A sheet guard on a robot's forearm also holds the tool's air hose. It needs a firm post on the connector deck.

Datum: the deck's top face, z up; y from its midline; x along the deck.

- Deck: 2 mm steel with 4.5 mm holes at x 58, y ±21, reached from below with M4 screws.
- Guard: a 3 mm plate against the post's face at x 54, with holes for M4 screws at y −12 and 20, z 46 and 79.
- A conduit gland's flat stands at x 63.
- Leave a way along the deck's middle, at least 28 mm wide and 25 mm high, for the user's cable.
- The hose drags on the guard with 50 N toward the deck, at x 20, y −80.
- 600 a year; visible, indoors.

Guard and gland leave 9 mm between them, so the post is a flat plate 8 mm thick, from x 54 to 62. That is thick enough to tap M4 right through for the guard's four screws, so no nuts are needed beside the gland.

It is 52 mm wide and 88 mm high, 9 mm above the upper screws. An arch 32 mm wide and 28 mm high leaves the cable's way open and makes two legs, each 10 mm wide.

The hose pulls 34 mm behind the post, whose edge is 4 mm from its screws, so both together hold 50 × 34 / 4 = 425 N. Sideways, one gets 50 × 59 / 42 = 70 N more. An M4 × 10 screw through the deck has 8 mm of thread in the leg, twice its diameter, which is plenty in 6061-T6.

The outline is milled from plate in one clamping, and the feet are tapped in a jig. It is painted.

The part in build123d (millimetres):

```python
"""Guard post. Stands on the deck behind the gland, astride the way to the socket."""

from build123d import *

LOW = (Align.CENTER, Align.CENTER, Align.MIN)
FLIP = Rot(180, 0, 0)


def both_sides(corners):
    """A half outline and its mirror image across the first axis."""
    return [*corners, *[(u, -v, *radius) for u, v, *radius in corners[::-1] if v]]


def swapped(corners):
    return [(v, u, *radius) for u, v, *radius in corners]


PITCH = {3: 0.5, 4: 0.7, 5: 0.8, 6: 1.0, 8: 1.25}
RUN_OUT = 3                    # pitches that a blind hole is drilled past its thread
POST_X, POST_Y, POST_TOP, POST_LEG, POST_ARCH = (54, 62), 26, 88, 10, 28
POST_FEET = [(sum(POST_X) / 2, y * (POST_Y - POST_LEG / 2)) for y in (-1, 1)]
WING_SCREWS = [(y, z) for y in (-12, 20) for z in (46, 79)]


def outline(corners, plane=Plane.XY):
    """A face through corners (u, v), or (u, v, radius) where they are rounded."""
    if sum(a[0] * b[1] - a[1] * b[0] for a, b in zip(corners, [*corners[1:], corners[0]])) < 0:
        corners = corners[::-1]
    with BuildSketch(plane) as sketch:
        Polygon(*[corner[:2] for corner in corners], align=None)
        for u, v, *radius in corners:
            if radius and radius[0]:
                fillet(sketch.vertices().sort_by_distance((u, v, 0))[0], radius[0])
    return sketch.sketch


def facing(point, way):
    """A place at a point, with z along the way that a screw comes from."""
    return Plane(point, z_dir=way).location


def up(points, z):
    """Places on a face that looks down."""
    return [Pos(x, y, z) * FLIP for x, y in points]


def rod(diameter, z0, z1, mode=Mode.ADD):
    with Locations((0, 0, z0)):
        Cylinder(diameter / 2, z1 - z0, align=LOW, mode=mode)


def drilled(places, diameter, depth, proud=0.0):
    """proud: how far a curved or slanted face may stand above the place."""
    with Locations(*places):
        rod(diameter, -depth, proud, Mode.SUBTRACT)


def tapped(places, size, depth, proud=0.0, pitch=None):
    pitch = pitch or PITCH[size]
    drilled(places, size, depth, proud)
    drilled(places, size - pitch, depth + RUN_OUT * pitch)


WING_PLACES = [facing((POST_X[0], y, z), (-1, 0, 0)) for y, z in WING_SCREWS]


def post_outline(plane):
    inner = POST_Y - POST_LEG
    return outline(swapped(both_sides([(POST_ARCH, inner, 5), (0, inner), (0, POST_Y), (POST_TOP, POST_Y, 1)])), plane)


with BuildPart() as post:
    extrude(post_outline(Plane.YZ.offset(POST_X[0])), amount=POST_X[1] - POST_X[0])
    drilled(WING_PLACES, 4, POST_X[1] - POST_X[0])
    tapped(up(POST_FEET, 0), 4, 10)

result = post.part
```
